We need the upper deck of a spraying drone's hub, 400 a year. Datum is the hub's centre, x along arm 1.

- Six arm roots, every 60°, lie under it. Each takes M4 screws at radii 98, 121 and 144 mm, 19 mm either side of its centreline.
- At 147 N of rotor thrust each root pushes inward on the deck with 1.95 kN.
- Seals begin at radius 166 along the arms; the cover leaves 160 between them.
- Below sits a power board whose plugs reach out to radius 66. They pull off outward, by 7 mm, with their tops 24 mm below the deck, and must come off by hand.
- 10 mm posts pass at radius 80, at 30, 150, 210 and 330°.
- A driver must reach 7 mm screw heads below, at x = ±88, ±103 and ±121, y = ±68.
- A lamp lead in an 8 mm grommet passes at (0, -143).
- Five small electronics boxes stick on top, around the plugs.

The arms load this deck in its own plane, so a flat sheet does the job: 2 mm 6061-T6, laser cut and anodised. Six screws share 1.95 kN, 325 N each, which is about 41 MPa of bearing on a 4 mm screw.

A 138 mm opening in the middle clears the seated plugs' corners by 2.5 mm. A plug that is pulled off slides 4.4 mm under the edge, where it has 24 mm of height, and then lifts over its socket and out. What remains is a ring that takes the six inward pushes as compression. Even across the post hole and driver slot the mean stress stays under 20 MPa.

The outline follows the cover: 162 mm out along each arm, 4 mm short of the seals, and 152 mm between arms. Posts get 12 mm holes. One 9 mm wide slot at each leg serves all three screw heads there. The boxes stick to the solid areas outside the opening.

The model, in CadQuery:

```python
"""Top plate."""

from math import cos, radians, sin, tan
import cadquery as cq

ARM_STEP = 60
ARM_Z = 518
LAMP_LEAD_Y, LAMP_LEAD_D = -143, 8
PLATE_T, PLATE_NOSE, PLATE_FACET, PLATE_OPENING = 2, 162, 152, 138
BOTTOM_T = 3  # the bottom plate takes the legs' bending
POST_R, POST_D = 80, 10
POST_ANGLES = (210, 330, 30, 150)
ROOT_H = 50
ROOT_SCREWS = [(r, y) for r in (98, 121, 144) for y in (-19, 19)]
LEG_LEAN = 23
LEG_Y = 68
SKID_X = 322
SKID_Z = 16
PLATE_Z = ARM_Z - ROOT_H / 2 - BOTTOM_T
SOCKET_SCREWS = (0, -18, -33)


def polar(r, angle):
    return r * cos(radians(angle)), r * sin(radians(angle))


def leg_x(z):
    return SKID_X - (z - SKID_Z) * tan(radians(LEG_LEAN))


def around_arms(points):
    """The points (along the arm, across it), repeated for all six arms."""
    turns = [polar(1, ARM_STEP * k) for k in range(6)]
    return [(r * c - t * s, r * s + t * c) for c, s in turns for r, t in points]


def hub_outline(nose, half, facet, along):
    step = (facet - along * sin(radians(30))) / cos(radians(30))
    return around_arms([(step, -along), (nose, -half), (nose, half), (step, along)])


SOCKET_X = leg_x(PLATE_Z)
SOCKET_SPOTS = [(sx, sy) for sx in (1, -1) for sy in (-1, 1)]


def hub_plate(thickness):
    """The outline and the arm roots' screw holes, which the hub's bottom plate has too."""
    return (
        cq.Workplane("XY")
        .polyline(hub_outline(PLATE_NOSE, 32, PLATE_FACET, 42))
        .close()
        .extrude(thickness)
        .edges("|Z")
        .fillet(4)
        .faces(">Z")
        .workplane()
        .pushPoints(around_arms(ROOT_SCREWS))
        .hole(4.5)
    )


result = (
    hub_plate(PLATE_T)
    .pushPoints([(0, 0)])
    .hole(PLATE_OPENING)
    .pushPoints([polar(POST_R, a) for a in POST_ANGLES])
    .hole(POST_D + 2)
    # the driver's way to the leg screws
    .pushPoints([(sx * (SOCKET_X + SOCKET_SCREWS[2] / 2), sy * LEG_Y) for sx, sy in SOCKET_SPOTS])
    .slot2D(9 - SOCKET_SCREWS[2], 9)
    .cutThruAll()
    .pushPoints([(0, LAMP_LEAD_Y)])
    .hole(LAMP_LEAD_D)
)
```
